Please design the pivot at the foot of a hydraulic lift cylinder on an outdoor lifting machine. One per machine, 150 machines a year.

Measure from the middle of the joint. The cylinder's eye is 25.4 mm wide and has a dry plain bush of 25.02 mm bore. On each side a fixed support with a 25 mm H7 bore runs from 13.2 to 52.4 mm from the middle. The outer faces are flat, and up to 8 mm is free beyond them. There a battery stands on each side, which is lifted out before the joint is taken apart.

The cylinder pushes with 29 kN in normal work and 64 kN at its relief pressure. It swings slowly through a few degrees. The owner must be able to take the joint apart on site with hand tools, from either side, after years in the rain.

The load is short and heavy, so a solid round pin does the job. At 24.96 mm it slides into the 25 mm supports and runs freely in the bush.

At 64 kN, double shear gives 64,000 / (2 × 489) = 65 MPa. Bending decides the steel: with the reactions taken 6 mm inside the supports, it reaches about 270 MPa. Quenched and tempered 42CrMo4 carries that with a good margin.

The pin is turned from 25.4 mm bar, ground for the bush and zinc-plated against rust. It is 104.4 mm long, 0.2 mm short of the supports at each end. Discs screwed to its ends therefore seat on the supports and keep it from wandering. Each end has an M8 thread 16 mm deep, so either disc can come off. The drilled holes end about 30 mm from the middle, well outside the shear planes. Chamfers of 1 mm lead the pin in.

CAD program (CadQuery, mm):

```python
"""Base pin."""

import math
import cadquery as cq

T8 = 7.94
PITCH = {3: 0.5, 4: 0.7, 5: 0.8, 6: 1, 8: 1.25, 10: 1.5, 12: 1.75, 16: 2}
PIN = 25
PLAY = 0.04
POST = 88.9


def tan(degrees):
    return math.tan(math.radians(degrees))


def tapped(d, depth):
    """A blind thread, drilled three pitches deeper."""
    pitch = PITCH[d]
    drill = round(d - pitch + 0.01, 1)
    bottom = depth + 3 * pitch
    return (
        cq.Workplane("XZ")
        .polyline([
            (0, 0),
            (d / 2, 0),
            (d / 2, -depth),
            (drill / 2, -depth),
            (drill / 2, -bottom),
            (0, -bottom - drill / 2 / tan(59)),
        ])
        .close()
        .revolve(360, (0, 0), (0, 1))
    )


span = POST + 2 * T8

half = span / 2 - 0.2
thread = tapped(8, 16).translate((0, 0, half))

result = (
    cq.Workplane("XY")
    .cylinder(2 * half, (PIN - PLAY) / 2)
    .edges("%CIRCLE")
    .chamfer(1)
    .cut(thread)
    .cut(thread.mirror("XY"))
)
```
